Design the motor-side half of a right-hand mecanum wheel's hub. Datum: joint plane z = 0, positive toward the motor, first roller at 0°.

Nine steel pins, 2 x 40 mm, cross z = 0 at radius 33, 40° apart, tilted 45° as a right-hand thread. Roller ends run between lug faces 17.9 mm along the pin from its middle. The rollers are 14 mm thick at the middle and 10.7 near their ends; the tread's radius is 40. During assembly pins and rollers must stand in your part unaided.

The outer hub brings six 5 mm bosses at radius 18.5, from 30° on. They reach z 1.5 and take 2.2 x 9.5 mm tapping screws, heads 4.2 mm, in holes 8.9 mm deep. Its key at -10°, radius 23.4, is 4 mm wide at z 0, 2.4 at its tip and 4.5 long.

A nylon hexagon brings 0.17 N m from z 15.2, where it is 8 mm across flats, to 1.6, where its draft leaves 7.7. A 1.7 mm screw, head 3.2 mm, clamps it from the outer side. Screw heads on the chassis pass at z 19.6.

A roller bears 7.4 N. 6,000 a year.

Pins that stand by themselves are the hard part. A round bore at 45° would need a slide for each pin, so each seat is a U that opens toward the joint, and the ABS hub leaves a two-plate mould. At the pin's axis its flanks are 1.94 mm apart, 0.06 less than the pin, and pinch it. Each leans out by 1°, which is 0.7° of draft along the mould's draw. Once the outer hub is on, the pin can't leave, even if the pinch relaxes; how well it grips is still to be tested.

The hexagon enters a socket 13.4 mm deep, 8.1 across flats below its lead-in and 7.8 at its floor, 0.1 wider than the hexagon all the way, in a 12 mm boss with six ribs. A floor of 1.6 mm takes the wheel screw's head, and a small funnel leads the screw in.

The hub screws sit in 4.6 mm wells at z 3.5. That leaves 2 mm under the head and 7.5 mm of screw in the bosses, 5.7 of it full thread behind the point. The face ends at z 18.5, 1.1 mm from the chassis screws.

The part in build123d (millimetres):

```python
"""Inner hub RH."""

import math
from functools import cache
from build123d import *

DRAFT = 1
FINE_DRAFT = 0.6
PIN_D = 2
WHEEL_R = 40
ROLLERS, ROLLER_ANGLE, ROLLER_R = 9, 45, 33
ROLLER_PIN_L = 40
HUB_FACE, DRUM_R, RECESS_R, RECESS_CHAMFER = 18.5, 24.7, 22.3, 2.5
LUG_IN, LUG_OUT, PIN_POCKET_PLAY = 17.9, 22, 0.05  # lug faces, along the roller from its middle
PIN_GRIP_D = 1.94
PIN_RELIEF = 0.5
SEAT_LEAD_IN = 0.2
RIM_R, SKIRT_T, RIM_ROUND, CREASE_ROUND = 34, 2.2, 1, 1.2
PLEAT_APEX_X, PLEAT_VALLEY, PLEAT_CREST = 17, (28.6, 18.6), (23.6, 24.5)  # of the pleat whose roller lies on +x
EAR_X, EAR_R, EAR_SIDES, EAR_BLEND = 32.5, 3.3, (-48, 112), 1.5  # sides: the ways that they face
HUB_WALL = 1.6
INNER_FLOOR = 15
HUB_SCREWS, HUB_SCREW_R, HUB_SCREW_SEAT, HUB_WELL_D, HUB_BOSS_D, HUB_SPIGOT = 6, 18.5, 3.5, 4.6, 5, 1.5
HUB_VENTS, HUB_VENT_R, HUB_VENT_D = 3, 12, 4.5
KEY_R, KEY_ANGLE, KEY_W, KEY_T, KEY_L, KEY_TAPER, KEY_PLAY = 23.35, 10, 4, 1.8, 4.5, 10, 0.1
TAPPING_CLEAR = 2.5
DRIVE_AF = 8
DRIVE_BOSS_D = 12
FUNNEL_H = 1.2
WHEEL_SCREW_CLEAR = 2
ADAPTER_PLAY = 0.05
GATE_RELIEF = 0.7


def tan(degrees):
    return math.tan(math.radians(degrees))


def half_section(*points):
    """The (radius, z) section of a round piece."""
    with BuildSketch(Plane.XZ) as section:
        Polygon(*points, align=None)
    return section.sketch


def discs(places, diameter, z=0):
    with BuildSketch(Plane.XY.offset(z)) as cut:
        with Locations(*places):
            Circle(diameter / 2)
    return cut.sketch


def cones(places, diameter, z, height, angle):
    """Pins or holes of that diameter at z, which widen by the angle over their height."""
    wide = diameter / 2 + abs(height) * tan(angle)
    with BuildPart() as pins:
        with Locations(*[(x, y, z + height / 2) for x, y in places]):
            Cone(*(diameter / 2, wide)[::1 if height > 0 else -1], abs(height))
    return pins.part


def around(radius, count, start=0):
    return [(radius * math.cos(a), radius * math.sin(a)) for a in (math.radians(start + 360 * k / count) for k in range(count))]


def turned_by(point, degrees):
    return Vector(point).rotate(Axis.Z, degrees)


CENTRE = [(0, 0)]
LUG_PLANE = Plane.XY.rotated((-ROLLER_ANGLE, 0, 0))  # square to a right-hand roller on +x


def pleated(blank, flank, sunk):
    """A right-hand hub's blank with a V-shaped pleat behind each lug: one side is square to the roller, so far along it; the other, so far sunk, rises to the face again."""
    reach = LUG_OUT * math.sqrt(2)
    apex, valley, crest = Vector(PLEAT_APEX_X, reach - HUB_FACE, HUB_FACE), Vector(*PLEAT_VALLEY, reach - PLEAT_VALLEY[1]), Vector(*PLEAT_CREST, HUB_FACE)
    with BuildPart() as pleat:
        Box(2 * WHEEL_R, 2 * WHEEL_R, 2 * HUB_FACE, align=(Align.MIN, Align.MIN, Align.CENTER))
        split(bisect_by=LUG_PLANE.offset(flank))
        split(bisect_by=Plane(apex, z_dir=(valley - apex).cross(crest - apex)).offset(-sunk))
    with BuildPart() as disc:
        add(blank, rotation=(0, 0, 15))
        with PolarLocations(0, ROLLERS):
            add(pleat.part, mode=Mode.SUBTRACT)
    return disc.part


def turned(*points):
    with BuildPart() as body:
        revolve(half_section(*points))
    return body.part


def lug_ear():
    """One ear's outline, run along its roller past both of its faces."""
    centre, (low, high) = Vector(EAR_X, 0), EAR_SIDES
    first, tip, last = (centre + turned_by((EAR_R, 0), angle) for angle in (low, (low + high) / 2, high))
    with BuildPart() as ear:
        with BuildSketch(LUG_PLANE.offset(LUG_IN - 2)):
            with BuildLine():
                ThreePointArc(first, tip, last)
                Polyline(last, last + turned_by((0, 12), high), first + turned_by((0, -9), low), first)
            make_face()
        extrude(amount=LUG_OUT - LUG_IN + 4)
    return ear.part


def on_roller(along, across):
    """(y, z) of a point so far along and across a right-hand roller's axis."""
    return (along + across) / math.sqrt(2), (along - across) / math.sqrt(2)


def pin_slot(half_width, roof, end, flare):
    """A slot that opens toward the other hub, so that the mould draws straight; its end wall leans out by the flare."""
    mouth, corner, low = on_roller(LUG_IN - 1, roof), on_roller(end, PIN_D / 2 + PIN_POCKET_PLAY), on_roller(LUG_IN - 1, 6)[1]
    with BuildPart() as slot:
        with BuildSketch(Plane.YZ.offset(ROLLER_R)):
            Polygon(mouth, (mouth[0], low), (corner[0] + (corner[1] - low) * tan(flare), low), corner, on_roller(end, roof), align=None)
        extrude(amount=half_width, both=True)
    return slot.part


def pin_seat():
    """In the inner hub: a U whose flanks pinch a pin, so that it stands and carries its roller until the hubs close. It widens toward the other hub, so that the core draws straight."""
    end, radius = ROLLER_PIN_L / 2 + PIN_RELIEF, PIN_GRIP_D / 2
    foot = turned_by((radius, 0), -DRAFT)
    top = foot + turned_by((0, 2 * EAR_R), -DRAFT)
    with BuildPart() as seat:
        with BuildSketch(Plane((ROLLER_R, *on_roller(LUG_IN + SEAT_LEAD_IN, 0)), x_dir=(1, 0, 0), z_dir=LUG_PLANE.z_dir)) as section:
            with BuildLine():
                ThreePointArc((-foot.X, foot.Y), (0, -radius), foot)
                Polyline(foot, top, (-top.X, top.Y), (-foot.X, foot.Y))
            make_face()
        extrude(section.sketch, LUG_OUT - LUG_IN)
        extrude(section.sketch, -2 * SEAT_LEAD_IN, taper=-45)
        add(pin_slot(PIN_D, -PIN_D, end, DRAFT), mode=Mode.INTERSECT)
    return seat.part


def least_radius(edge):
    return min(math.hypot((edge @ t).X, (edge @ t).Y) for t in (0, 0.5, 1))


def lying_on(edges, body):
    return [edge for edge in edges if body.shell().distance_to(edge @ 0.5) < 0.01]


@cache
def skirt_blank():
    """A round, pleated disc with an ear for each roller; right-hand. Its neck runs down into the drum's wall, so that the recess has no undercut."""
    past, neck, under_z = WHEEL_R + 2, DRUM_R - 1, HUB_FACE - SKIRT_T
    with BuildPart() as top:
        add(pleated(turned((RECESS_R, 0), (past, 0), (past, HUB_FACE), (RECESS_R + RECESS_CHAMFER, HUB_FACE), (RECESS_R, HUB_FACE - RECESS_CHAMFER)), LUG_OUT, 0))
        fillet(top.edges().filter_by(lambda edge: edge.geom_type == GeomType.LINE and edge.length > 10 and 0 < edge.center().Z and abs((edge % 0).cross(edge.center()).Z) > 1), CREASE_ROUND)
    with BuildPart() as under:
        add(pleated(turned((neck, -HUB_FACE), (past + 1, -HUB_FACE), (past + 1, under_z), (neck, under_z)), LUG_IN, SKIRT_T))
    rim = Rot(0, 0, 5) * turned((0, 0), (RIM_R - HUB_FACE * tan(DRAFT), 0), (RIM_R, HUB_FACE), (RIM_R, HUB_FACE + 1), (0, HUB_FACE + 1))
    with BuildPart() as skirt:
        add(rim)
        with PolarLocations(0, ROLLERS):
            add(lug_ear())
        add(top.part, mode=Mode.INTERSECT)
        add(under.part, mode=Mode.SUBTRACT)
        rim_edges = lambda: skirt.edges().filter_by(lambda edge: least_radius(edge) > RIM_R - 1)
        ear_sides = skirt.faces().filter_by(lambda face: face.geom_type != GeomType.CONE and all(least_radius(edge) > RIM_R - 1 for edge in face.edges()))
        fillet(lying_on(ear_sides.edges(), rim), EAR_BLEND)
        fillet(lying_on(rim_edges(), top.part), RIM_ROUND)
    return skirt.part


@cache
def hub_skirt(hand, pin_hole):
    """hand is 1 where the rollers wind as a right-hand thread."""
    with BuildPart() as skirt:
        if hand < 0:
            mirror(hub_skirt(1, pin_hole), Plane.XZ)
        else:
            add(skirt_blank())
            with PolarLocations(0, ROLLERS):
                add(pin_hole(), mode=Mode.SUBTRACT)
    return skirt.part


def hub_rim(hand, floor, pin_hole):
    """Skirt, drum and floor, as both hubs have them."""
    lean, lip, top = tan(DRAFT), HUB_FACE - RECESS_CHAMFER, HUB_FACE - SKIRT_T + 0.1
    with BuildPart() as rim:
        add(hub_skirt(hand, pin_hole))
        revolve(half_section((0, floor - HUB_WALL), (RECESS_R - (floor - HUB_WALL) * lean, floor - HUB_WALL), (RECESS_R, 0), (DRUM_R - top * lean, 0),
                             (DRUM_R, top), (DRUM_R - 1, top), (RECESS_R, lip), (RECESS_R - (lip - floor) * lean, floor + 0.4), (RECESS_R - 0.6, floor), (0, floor)))
    return rim.part


HUB_SCREW_PLACES = around(HUB_SCREW_R, HUB_SCREWS, 180 / HUB_SCREWS)


def hub_key(angle, width, thickness, length):
    """The outer hub's tapered key, with play, to be cut out of the drum's end. It clocks the hubs before the pins meet the outer hub's pockets, and lies elsewhere on left-hand hubs, so that only mates close."""
    with BuildPart() as key:
        for z in (0, length):
            with BuildSketch(Plane.XY.offset(z)):
                with PolarLocations(KEY_R, 1, angle):
                    Rectangle(thickness - 2 * abs(z) * tan(DRAFT), width - 2 * abs(z) * tan(KEY_TAPER))
        loft()
    return key.part


def hexagon(across_flats, z):
    with BuildSketch(Plane.XY.offset(z)) as shape:
        RegularPolygon(across_flats / 2, 6, major_radius=False)
    return shape.sketch


hand = 1

ceiling, rib, rib_h = INNER_FLOOR - HUB_WALL, 1.3, 6
with BuildPart() as hub:
    add(hub_rim(hand, INNER_FLOOR, pin_seat))
    with BuildSketch(Plane.XY.offset(ceiling + 0.5)):
        with PolarLocations(HUB_SCREW_R + 1.4, HUB_SCREWS, 180 / HUB_SCREWS):
            SlotOverall(HUB_WELL_D + 6, HUB_WELL_D + 3.2)
        Circle(RECESS_R + 1, mode=Mode.INTERSECT)
    extrude(amount=-ceiling - 0.5, taper=FINE_DRAFT)
    add(hub_key(-hand * KEY_ANGLE, KEY_W + 2 * KEY_PLAY, 2 * KEY_T, KEY_L + GATE_RELIEF), mode=Mode.SUBTRACT)
    # drive boss, with its ribs and a funnel to the wheel screw's seat
    add(cones(CENTRE, DRIVE_BOSS_D, -FUNNEL_H, ceiling + 0.5 + FUNNEL_H, DRAFT))
    with BuildSketch(Plane.XY.offset(ceiling + 0.5)):
        with PolarLocations(HUB_SCREW_R / 2 + 1, HUB_SCREWS, 180 / HUB_SCREWS):
            Rectangle(HUB_SCREW_R - 7, rib)
    extrude(amount=-rib_h, taper=FINE_DRAFT)
    extrude(hexagon(DRIVE_AF + 2 * ADAPTER_PLAY, INNER_FLOOR), HUB_WALL - INNER_FLOOR, taper=FINE_DRAFT, mode=Mode.SUBTRACT)
    extrude(hexagon(DRIVE_AF + 0.9, INNER_FLOOR), -0.5, taper=45, mode=Mode.SUBTRACT)
    add(cones(HUB_SCREW_PLACES, HUB_WELL_D, HUB_SCREW_SEAT, INNER_FLOOR - HUB_SCREW_SEAT, FINE_DRAFT), mode=Mode.SUBTRACT)
    add(cones(HUB_SCREW_PLACES, HUB_BOSS_D + 0.1, HUB_SPIGOT, -HUB_SPIGOT, 2 * DRAFT), mode=Mode.SUBTRACT)
    extrude(discs(HUB_SCREW_PLACES, TAPPING_CLEAR), HUB_SCREW_SEAT, mode=Mode.SUBTRACT)
    extrude(discs(CENTRE, WHEEL_SCREW_CLEAR), HUB_WALL, mode=Mode.SUBTRACT)
    add(cones(CENTRE, 3.5, 0, -FUNNEL_H, 45), mode=Mode.SUBTRACT)
    add(cones(around(HUB_VENT_R, HUB_VENTS), HUB_VENT_D, ceiling, HUB_WALL, DRAFT), mode=Mode.SUBTRACT)

result = hub.part
```
